Pressing this button frees the handle of a drive tray. Datum: the centre of its opening in the tray's face; x right, y back, z up, in mm.

- Opening: 8.8 × 10.8, corners 0.8, through a wall 4 thick. The room behind is 11 high, with side guides at x −5.2 and 5.1.
- A catch 5 high crosses behind, from y 4.1 to 9.3. Its 40° ramp runs from x −1.5 at y 4.1 to x 0.4 at y 6.4, in a window 2.6 high. A 2.2 push must move it 1.8 to the left.
- Two ribs beside the catch, z 2.7 to 3.9 above and below, reach forward to y 4. The upper one carries a warning light that must show through.
- A plate at y 9.4 ends the stroke and backs a return spring (outside 2.2, bore 1.6, 8.4 long at rest) on x 1.8.
- Up to 30 N from a thumb.
- 500,000 a year; UL 94 V-0.

The warning has to shine through the face, so the button is translucent PC V0, injection moulded.

It is 8.6 × 10.6 mm, with 0.1 mm of play at each side, and stands 0.2 mm proud. Its rim lies at y 7.2, so it meets the plate after exactly 2.2 mm and passes a thumb's 30 N straight into it. Ears 0.7 mm wide at the four corners stop it behind the wall and run on the side guides.

The side walls are cut away over 8.2 mm of height, so the button passes over the catch and the ribs. Only its upper and lower walls run on to the rim.

Inside, a wedge 2 mm thick with a 40° face pushes the catch 2.2 × tan 40° = 1.85 mm. Its tip is 0.9 mm wide. A 1.4 mm pilot centres the spring. The face is 1.2 mm thick, thinned to 0.7 over a 2.4 mm spot in front of the upper rib.

The model, in CadQuery:

```python
"""Button. About the middle of its opening. Its upper and lower walls run on as guides, either side of the catch."""

from math import radians, tan
import cadquery as cq

draft_angle = 0.5
play = 0.2
room_y = 4
button_x = -28.3
button_w = 8.6
button_h = 10.6
button_r = 0.7
button_proud = 0.2
button_wall = 1.2
ear_w = 0.7
ear_z = 4.1
stroke = 2.2
glow_d, glow_z, glow_t = 2.4, 2.7, 0.7                   # its translucent face is thinned for the do-not-remove light
wedge_t, wedge_x, wedge_y, wedge_tip, wedge_angle = 2, -28.9, 5.2, 0.9, 40
return_x = -26.5
pilot_d = 1.4
pilot_ls = (3.5, 2.2)
guide_y = 9.4
wedge_slope = tan(radians(wedge_angle))
return_y = button_wall - button_proud


def to_front(y):
    """Sketch plane (x, z) that looks to the front."""
    return cq.Workplane("XZ", origin=(0, y, 0))


def to_rear(y):
    """Sketch plane (x, -z) that looks to the rear."""
    return cq.Workplane(cq.Plane(origin=(0, y, 0), xDir=(1, 0, 0), normal=(0, 1, 0)))


def pocket(plane, w, h, deep, angle=draft_angle):
    """A drafted rectangular pocket that runs from a sketch plane along its normal."""
    return plane.rect(w, h).extrude(deep, taper=angle)


rim, x = guide_y - stroke, wedge_x - button_x

button = (
    to_front(rim)
    .placeSketch(cq.Sketch().rect(button_w, button_h).vertices().fillet(button_r))
    .extrude(rim + button_proud, taper=draft_angle)
    .faces("<Y").edges().fillet(0.4)
)

# ears
ears = to_front(rim).rect(button_w + 2 * ear_w, button_h - play).extrude(rim - room_y, taper=draft_angle)
button = button.union(ears)

button = button.cut(
    pocket(to_front(rim), button_w - 2 * button_wall, button_h - 2 * button_wall, rim - return_y)
)
button = button.cut(
    pocket(to_front(rim), 2 * button_w, 2 * ear_z, rim - room_y + stroke + play)         # passes over the catch
)
button = button.cut(to_front(return_y).center(0, glow_z).circle(glow_d / 2).extrude(button_wall - glow_t))

pilot = (
    to_rear(return_y)
    .center(return_x - button_x, 0)
    .circle(pilot_d / 2)
    .extrude(pilot_ls[0], taper=draft_angle)
)
button = button.union(pilot)

# wedge
wedge_w = button_w / 2 - wedge_tip / 2
wedge_foot = x - wedge_slope * (wedge_y - glow_t)
wedge = (
    to_rear(glow_t)
    .center(x + wedge_tip - wedge_w / 2, 0)
    .rect(wedge_w, wedge_t)
    .extrude(wedge_y - glow_t, taper=draft_angle)
)
slope = (
    cq.Workplane("XY")
    .polyline([(x, wedge_y), (wedge_foot, wedge_y), (wedge_foot, glow_t)])
    .close()
    .extrude(wedge_t, both=True)
)
button = button.union(wedge.cut(slope))

result = button
```
